Inside a satellite, an equipment deck stands 560 mm above a lower deck, on twelve equal supports. Design the support.

- Below: a 20 mm aluminium deck that can be welded.
- Above: a 20 mm deck that must come off for service. It has two 9 mm holes over each support, 12 mm either side of its centre.
- The upper deck weighs 740 kg with its equipment. At launch it sees 4.3 g along the supports and 1.8 g across, shared by all twelve.
- One support also carries a 6 kg magnetic rod on its side, along its length, by two M8 screws 200 mm above and below mid-height.
- Dry gas at 1 bar, room temperature.

Twelve are needed a year.

Across the supports the load is 740 × 17.7/12 = 1.1 kN each. If the top gives no restraint, the foot sees 1,100 × 0.56 = 616 N m. That load can come from any direction, and a solid 50 mm square bar is weakest across its corners. Its section modulus there is 50³/(6√2) = 14,700 mm³, so the stress is 42 MPa, low enough for 6061-T6 softened by the weld. The 2.6 kN along the bar adds 1 MPa.

Square bar needs only sawing to 560 mm, drilling and tapping. Its flat side seats the magnetic rod without a bracket, and its end gives a broad foot for welding.

Two M8 threads in the top, 18 mm deep and 24 mm apart, hold the removable deck. Two more in one side, 16 mm deep and 400 mm apart, take the rod. All twelve posts get the side threads, though only one uses them, so any post fits any place.

The model, in CadQuery:

```python
"""Rack post."""

from math import radians, tan
import cadquery as cq

PITCH = {3: 0.5, 4: 0.7, 5: 0.8, 6: 1, 8: 1.25, 12: 1.25, 16: 2, 20: 2.5, 24: 3}  # coarse threads, except M12
RACK_POST = 50
RACK_H = 560
ROD_FEET = 200


def tapped(m, plane, spots, depth, spare=3):
    """Blind threads, drilled some pitches deeper."""
    core, end = (m - PITCH[m]) / 2, depth + spare * PITCH[m]
    drill = (
        cq.Workplane("XZ")
        .polyline([(0, 0), (m / 2, 0), (m / 2, depth), (core, depth), (core, end), (0, end + core / tan(radians(59)))])
        .close()
        .revolve(360, (0, 0, 0), (0, 1, 0))
        .val()
    )
    return cq.Workplane(plane).pushPoints(spots).eachpoint(lambda at: drill.moved(at), useLocalCoordinates=True)


DOWN = (0, 0, -1)
FRONT = (0, -1, 0)
ROD_BOLTS = [(-ROD_FEET, 0), (ROD_FEET, 0)]
POST_BOLTS = [(-12, 0), (12, 0)]

top = cq.Plane(origin=(0, 0, RACK_H), xDir=(1, 0, 0), normal=DOWN)
back = cq.Plane(origin=(0, RACK_POST / 2, RACK_H / 2), xDir=(0, 0, 1), normal=FRONT)

result = (
    cq.Workplane("XY")
    .box(RACK_POST, RACK_POST, RACK_H, centered=(True, True, False))
    .cut(tapped(8, top, POST_BOLTS, 18))
    .cut(tapped(8, back, ROD_BOLTS, 16))
)
```
